This cup holds the lower end of a removable bicycle battery. Datum: the pack's axis, 45 mm before its end face; x runs toward that face, z up. The pack is 92 mm across at x 1, tapers to 84 at x 45 with its centre 3.2 higher, and tilts 12.3° about the rim's top before pulling out. Its underside has a guide groove 5 mm wide, flared to 28. A 15.5 mm port plug opens at x 11, z 2 on the −y side.

Two contact blades, 1.5 x 8 mm, stand at y ±9, z −18, with shoulders at x 52. A rear cover screws on at x 55, at (y, z) 0, 28 and ±27, −24. Below runs a 32 x 10.5 mm rail, top at z −48.5, with 9.5 mm holes at x −18, y 0 and x 37, y ±8.5, for M4 screws from beneath, and a 14 x 20 mm sponge at x −33. Shocks reach 250 N along the axis and 125 N across it, in rain. 30,000 a year.

The pack has to enter tilted, sit without play and leave its port free. I mould the cup in flame-retardant PC-ABS, drawn along the axis, with one slide from below for the foot.

The bore has a radius of 46.5 mm at the rim, 0.5 clear of the pack, in a 2.7 mm wall. Two 3 mm ribs, 50° either side of the top, close that gap where the pack bears. A hood bulges over the rim, up to z 51 inside, so that the tilted pack can slide under it. A 3 mm keel with a sloping front finds the groove, and a notch leaves the port plug room.

The floor is 2.5 mm thick, with close slots and raised guides for the blades and a 10 x 3 mm drain at its lowest part, of which the keel leaves 3 mm open on either side. Three 9 mm studs reach through the rail's holes to its floor and take brass M4 inserts. The two side by side resist rocking.

CAD program (CadQuery, mm):

```python
"""Base cup."""

from math import radians, tan
import cadquery as cq

DRAFT = 0.6
SLOPE = tan(radians(DRAFT))
PILOT = 2.4
BOSS = 6
SHELL_L, SHELL_R = 236, 46
GASKET_GAP = 1
FLOOR_T = 2.5
FOOT_L = 45
KEEL_X, KEEL_W, KEEL_TOP = 5, 3, -41  # a keel in the cup turns the pack upright before the contacts meet
JACK_X = 11
POLE_Y = 9
BLADE_Z = -18
BLADE_T = 1.5
BLADE_W = 8
BLADE_SHOULDER = 7
RAIL_TOP, RAIL_W, RAIL_H = -48.5, 32, 10.5
RAIL_BASE = 3
RAIL_BOTTOM = RAIL_TOP - RAIL_H
STUD_D = 9
STUD_H = 10.5
STUD_Y = 8.5
CUP_STUDS = [(218, 0), (273, STUD_Y), (273, -STUD_Y)]  # x here and in SADDLE_X counts from the shell's far end, SHELL_L before the datum
SADDLE_X, SADDLE_PAD, SADDLE_T = (7.8, 203), (14, 20), 4  # EPDM sponge; the one at the second x lies on the rail, in a window through the cup's tongue, and lifts the pack with 40 N, against the cup's ribs
SHOE_W, SHOE_TOP = 38, -43.3  # the cup's foot, which straddles the rail
CUP_R, BORE_R, TONGUE_X, HEEL_X = 49.2, 46.5, -58, 60
CUP_END = [(51.3, 60), (84.5, -39), (54, -54)]
CUP_END_R, HOOD_Z, HOOD_R, HOOD_FROM, HOOD_TO = 17, 22, 31.7, -7, 21
NOTCH_R, NOTCH_HALF = 12.5, 15
COVER_SEAT = 55
COVER_SCREWS = [(0, 28), (27, -24), (-27, -24)]
SEAT_AT = (50, -50)  # ribs in the bore, which bear on the pack's shoulders
DRAIN_W, DRAIN_H, DRAIN_Z = 10, 3, -43.8  # rain leaves the cup through its floor and its cover


def post(d, start, end, y=0, z=0):
    """A boss or a cored hole along x: d across at start, and wider by the draft toward end."""
    length = abs(end - start)
    return cq.Workplane(obj=cq.Solid.makeCone(
        d / 2, d / 2 + length * SLOPE, length, cq.Vector(start, y, z), cq.Vector(end - start, 0, 0)))


def drafted(width, height, start, end, y=0, z=0):
    """An oblong section that stands at start and widens by the draft toward end."""
    grow = 2 * abs(end - start) * SLOPE
    return (
        cq.Workplane("YZ", origin=(start, y, z))
        .rect(width, height)
        .workplane(offset=end - start)
        .rect(width + grow, height + grow)
        .loft()
    )


def side_view(*corners):
    """An outline in x and z, drawn right across."""
    return cq.Workplane("XZ").polyline(corners).close().extrude(80, both=True)


def spoke(width, angle, start, end=SHELL_R + 1.5):
    """A square-ended rib that runs outward."""
    rib = drafted(width, end - start, GASKET_GAP + 0.5, FOOT_L, 0, (start + end) / 2)
    return rib.rotate((0, 0, 0), (1, 0, 0), -angle)


def shoe(corners, rounds, hollows, saddle):
    """A foot that straddles the rail: its side view, with drafted flanks, cored up to the saddle between its cross walls."""
    body = side_view(*corners)
    for (x, z), r in rounds:
        body = body.edges(cq.selectors.NearestToPointSelector((x, 0, z))).fillet(r)
    top = SHOE_W / 2 + 0.3
    bottom = top - 30 / tan(radians(88))
    flanks = (
        cq.Workplane("YZ", origin=(-100, 0, 0))
        .polyline([(-top, -35), (top, -35), (bottom, -65), (-bottom, -65)])
        .close()
        .extrude(200)
    )
    body = body.intersect(flanks)
    grow = 2 * 20 * tan(radians(1))
    for start, end in hollows:
        coring = (
            cq.Workplane("XY", origin=((start + end) / 2, 0, -40))
            .rect(end - start, RAIL_W + 0.4)
            .workplane(offset=-20)
            .rect(end - start + grow, RAIL_W + 0.4 + grow)
            .loft()
        )
        body = body.cut(coring.cut(saddle))
    return body


def rail_room(start, end):
    return cq.Workplane("XY", origin=(start, 0, RAIL_TOP - RAIL_H - 1)).box(
        end - start, RAIL_W + 0.3, RAIL_H + 1, centered=(False, True, False))


def studs(places, room):
    """They reach from the room's wall through the rail's top wall, and take the inserts."""
    hole = cq.Workplane("XY").circle(2.5).extrude(7.3).faces(">Z").edges().fillet(0.5)
    stud = cq.Workplane(obj=cq.Solid.makeCone(STUD_D / 2, STUD_D / 2 + 0.15, STUD_H)).cut(hole)
    return [stud.translate((x, y, RAIL_BOTTOM + RAIL_BASE)).cut(room) for x, y in places]


def saddle_window(x):
    """The window that holds the pad in place."""
    return (
        cq.Workplane("XY", origin=(x, 0, RAIL_TOP))
        .box(SADDLE_PAD[0] + 0.4, SADDLE_PAD[1] + 0.4, SADDLE_T, centered=(True, True, False))
        .edges("|Z")
        .fillet(2)
    )


def cup_end():
    """All that lies before the cup's slanted end."""
    return side_view((-20, 60), *CUP_END, (-20, -54)).edges(">X").fillet(CUP_END_R)


def hood(inset=0):
    """The bulge over the rim, which the tilted pack slides under."""
    r = HOOD_R - inset
    return (
        cq.Workplane("XY", origin=(0, 0, HOOD_Z))
        .polyline([
            (HOOD_FROM - 2, 0),
            (HOOD_FROM - 2, r + 0.1),
            (HOOD_TO - 6 - inset / 3, r - 0.6),
            (HOOD_TO + 4 - inset / 3, r - 9),
            (HOOD_TO + 4 - inset / 3, 0),
        ])
        .close()
        .revolve(360, (0, 0, 0), (1, 0, 0))
        .edges(cq.selectors.NearestToPointSelector((HOOD_TO - 6 - inset / 3, 0, HOOD_Z)))
        .fillet(8)
    )


def cup_mouth():
    """All that lies before the cup's rim, and the notch that leaves the jack free."""
    mouth = (
        side_view((HOOD_FROM, 80), (HOOD_FROM, 52.5), (0, 44), (0, -43), (-20, -47), (-20, -80), (-90, -80), (-90, 80))
        .edges(cq.selectors.NearestToPointSelector((0, 0, -43)))
        .fillet(12)
    )
    notch = (
        cq.Workplane("XZ", origin=(0, -35, 0))
        .moveTo(JACK_X + 2, 0.3 - NOTCH_HALF)
        .threePointArc((JACK_X + NOTCH_R, -2), (JACK_X + 3.5, NOTCH_HALF - 5))
        .lineTo(JACK_X, NOTCH_HALF - 0.3)
        .lineTo(-1, NOTCH_HALF)
        .lineTo(-1, -NOTCH_HALF - 4)
        .lineTo(4, -NOTCH_HALF)
        .close()
        .extrude(45)
    )
    return mouth.union(notch)


def cup_cone(r):
    """r at the rim; it narrows by the draft toward the end."""
    return post(2 * (r - 90 * SLOPE), 90, -70)


def cup_bore():
    """The room for the pack's foot, less the keel and the ribs."""
    keel = drafted(KEEL_W, 12, KEEL_X, FOOT_L, 0, KEEL_TOP - 6).cut(
        side_view((KEEL_X, -BORE_R), (KEEL_X + 10, KEEL_TOP + 5), (KEEL_X, KEEL_TOP + 5)))
    bore = post(2 * (BORE_R - FOOT_L * SLOPE), FOOT_L, -70).union(hood(CUP_R - BORE_R)).cut(keel)
    for angle in SEAT_AT:
        bore = bore.cut(spoke(3, angle, SHELL_R))
    return bore


def make_base_cup():
    back, web = FOOT_L + FLOOR_T, CUP_STUDS[0][0] - SHELL_L  # a web ties the front stud to the flanks
    bore = cup_bore()
    cup = (
        cup_cone(CUP_R)
        .intersect(cup_end())
        .edges()
        .filter(lambda edge: edge.BoundingBox().xmin > FOOT_L and edge.geomType() != "LINE")
        .fillet(1.8)
        .union(hood())
        .cut(cup_mouth())
    )
    foot = shoe(
        [(TONGUE_X, SHOE_TOP - 0.5), (0, SHOE_TOP + 0.2), (HEEL_X + 4, SHOE_TOP), (HEEL_X + 4, -47.5), (HEEL_X, -50.5),
         (HEEL_X - 0.3, RAIL_BOTTOM), (TONGUE_X + 0.3, RAIL_BOTTOM)],
        [((HEEL_X, -50.5), 5)],
        [(TONGUE_X + 3, web - 1.2), (web + 1.2, HEEL_X - 2.6)],
        cup_cone(CUP_R),
    )
    cup = (
        cup.union(foot)
        .cut(bore)
        .cut(post(2 * BORE_R - 1.4, back, 90))
        .cut(rail_room(TONGUE_X - 1, HEEL_X - 3))
        .cut(saddle_window(SADDLE_X[1] - SHELL_L))
    )
    for stud in studs([(x - SHELL_L, y) for x, y in CUP_STUDS], bore):
        cup = cup.union(stud)
    for side in (1, -1):  # guides of the blades
        cup = cup.union(drafted(BLADE_T + 3.6, BLADE_W + 5, FOOT_L + BLADE_SHOULDER, back, side * POLE_Y, BLADE_Z))
    for at in COVER_SCREWS:
        cup = cup.union(post(BOSS, COVER_SEAT, back, *at))

    grow = 2 * FLOOR_T * SLOPE
    drain = (
        cq.Workplane("YZ", origin=(FOOT_L, 0, DRAIN_Z))
        .slot2D(DRAIN_W, DRAIN_H)
        .workplane(offset=FLOOR_T)
        .slot2D(DRAIN_W + grow, DRAIN_H + grow)
        .loft()
    )
    cup = cup.cut(drain)
    for side in (1, -1):
        cup = cup.cut(drafted(BLADE_T + 0.1, BLADE_W + 0.1, FOOT_L, FOOT_L + BLADE_SHOULDER, side * POLE_Y, BLADE_Z))
    for at in COVER_SCREWS:
        cup = cup.cut(post(PILOT - 0.1, back - 0.7, COVER_SEAT, *at))
    return cup


result = make_base_cup()
```
